Needed: 200,000 covers a year for the open side of a toy's wheel gearbox. The cover closes it, carries the axle next to the wheel and holds three gear pins. Datum: the case's rim plane, z outward, with the axle at x = y = 0.

- Case: its outline lies 9.8 mm outside the polygon through the axle, the pins and the motor shaft (13.5, 10.3); the chamber's lies 8.55 outside it.
- Pins, 2 mm, ending at z = 0.9: (-9.8, 1.7), (-6.4, 11.1), (3.6, 11.1). The gears on them end at z = -1.1, -3.7 and -6.3, and must not climb.
- Axle 2.5 mm; its collar ends at z = -0.3, and its gear, 15.65 mm across the tips, at z = -1.1. The far bearing's middle is at z = -13.
- Wheel: 32 mm across, inner face at z = 3, middle at z = 7.
- Case bosses for 2.3 mm screws: (-17.4, 10.7), (11, -2), (14, 18.5), in 7.4 mm recesses 0.8 deep.
- Load: 15 N at the tread, with 32 N on the axle's gear at z = -3.6.
- Greased, indoors.

Acetal runs on a greased steel axle without a bush, so the cover is its own bearing, moulded in one shot.

The plate is 1.5 mm thick. A 5.5 mm boss lengthens the axle's bore to 2.75 mm. Wheel and tooth loads together put at most about 42 N there, or 42 / (2.5 × 2.75) = 6 MPa. The boss ends 0.25 mm short of the wheel and the plate 0.3 mm from the collar, so the cover holds the axle both ways.

Three posts reach in to 0.1 mm above each gear and house the pin ends. A 0.5 mm tongue locates the cover in the chamber.

The screw seats are sunk 0.8 mm into the case's recesses. A 1.9 mm head on the flat plate would stand at z = 3.4 and strike the wheel's rim at (11, -2). Sunk, it ends at 2.6.

The seat at (11, -2) lies with its edge 0.2 mm over the tips of the axle's gear. When the axle moves out by its 0.3 mm and the collar meets the plate, the gear is at z = -0.8, and its teeth would rub on a seat that was flat at -0.8. So the seat's underside is cut back to z = -0.5, level with the tongue, within 8.2 mm of the axle, which leaves the teeth 0.3 mm.

The part in FreeCAD (millimetres):

```python
"""Gearbox cover. Here z = 0 is the case's back; the case's rim plane lies at z = 16."""

import math
import FreeCAD as App
import Part
from FreeCAD import Vector

THIN = 1.5
DRAFT = 0.6
CLEAR_D = 2.6
BOSS_D = 4.8
WELL_D = 5.2  # takes a screw's head or a boss
WHEEL_W = 8
TRACK = 82
GEARBOX_X = 18  # the case's back, from the middle of the robot
MODULE = 0.5
PINION_TEETH = 10
WHEEL_TEETH = 30
CENTRES = MODULE * (PINION_TEETH + WHEEL_TEETH) / 2
TRAIN_ANGLES = (170, 70, 0, -5)  # from the axle over three pins to the motor
GEAR_W = 2
PINION_W = 5.6
GEAR_STEP = 2.6
FIRST_GEAR_Z = 2.1
GEAR_POST_D = 3.8
CHAMBER_R, CASE_H, CASE_WALL = 8.5, 16, 1.3
PIN_D = 2
PIN_L = 16
AXLE_D = 2.5
AXLE_HUB_D = 5
CASE_SCREWS, CASE_SINK = ((-17.4, 10.7), (11, -2), (14, 18.5)), 0.8
Z = Vector(0, 0, 1)


def sin(degrees):
    return math.sin(math.radians(degrees))


def cos(degrees):
    return math.cos(math.radians(degrees))


def tan(degrees):
    return math.tan(math.radians(degrees))


def post(at, way, d, length):
    """A round boss or core pin: d across at its free end, growing with the draft toward its root."""
    return Part.makeCone(d / 2, d / 2 + length * tan(DRAFT), length, Vector(*at), way)


def bore(at, way, d, length):
    return Part.makeCylinder(d / 2, length, Vector(*at), way)


SHAFTS = [(sum(CENTRES * cos(a) for a in TRAIN_ANGLES[:k]), sum(CENTRES * sin(a) for a in TRAIN_ANGLES[:k])) for k in range(5)]  # axle, three pins, motor
GEAR_Z = [FIRST_GEAR_Z + (3 - k) * GEAR_STEP for k in range(4)]  # the underside of the 30 teeth on each
WHEEL_Z = TRACK / 2 - GEARBOX_X


def chamber(r, z, length):
    """The outline r round the five shafts, from z on."""
    centres = Part.makePolygon([Vector(*at, z) for at in SHAFTS + SHAFTS[:1]])
    return Part.Face(centres).makeOffset2D(r).extrude(Vector(0, 0, length))


cover = chamber(CHAMBER_R + CASE_WALL, CASE_H, THIN)
cover = cover.fuse([bore((*at, CASE_H - CASE_SINK), Z, WELL_D + 1.9, THIN + CASE_SINK) for at in CASE_SCREWS]).removeSplitter()
cover = cover.cut(bore((0, 0, CASE_H - 1), Z, 16.4, 0.5))  # clears the axle's gear under the nearest seat; done before the posts, so that it doesn't nick one
cover = cover.cut([bore((*at, CASE_H + THIN - CASE_SINK), Z, WELL_D - 0.2, 1) for at in CASE_SCREWS])
tongue = chamber(CHAMBER_R - 0.1, CASE_H, -0.5).cut([chamber(CHAMBER_R - 1.1, CASE_H, -0.5), *(bore((*at, CASE_H), -Z, BOSS_D, 1) for at in CASE_SCREWS)])
cover = cover.fuse(tongue).removeSplitter()
for k in (1, 2, 3):
    end = GEAR_Z[k] + GEAR_W + PINION_W + 0.1
    cover = cover.fuse([post((*SHAFTS[k], end), Z, GEAR_POST_D, CASE_H - end + 0.1), bore((*SHAFTS[k], CASE_H + THIN), Z, 4.2, 0.6)]).removeSplitter()
    cover = cover.cut(post((*SHAFTS[k], 0.95 + PIN_L), -Z, PIN_D + 0.02, 9))
cover = cover.fuse(bore((0, 0, CASE_H + THIN), Z, AXLE_HUB_D + 0.5, WHEEL_Z - WHEEL_W / 2 - 0.25 - CASE_H - THIN)).removeSplitter()
cover = cover.cut([bore((0, 0, CASE_H - 1), Z, AXLE_D + 0.15, 5), *(bore((*at, CASE_H - 1), Z, CLEAR_D, 3) for at in CASE_SCREWS)])

result = cover.removeSplitter()
Part.show(result)
```
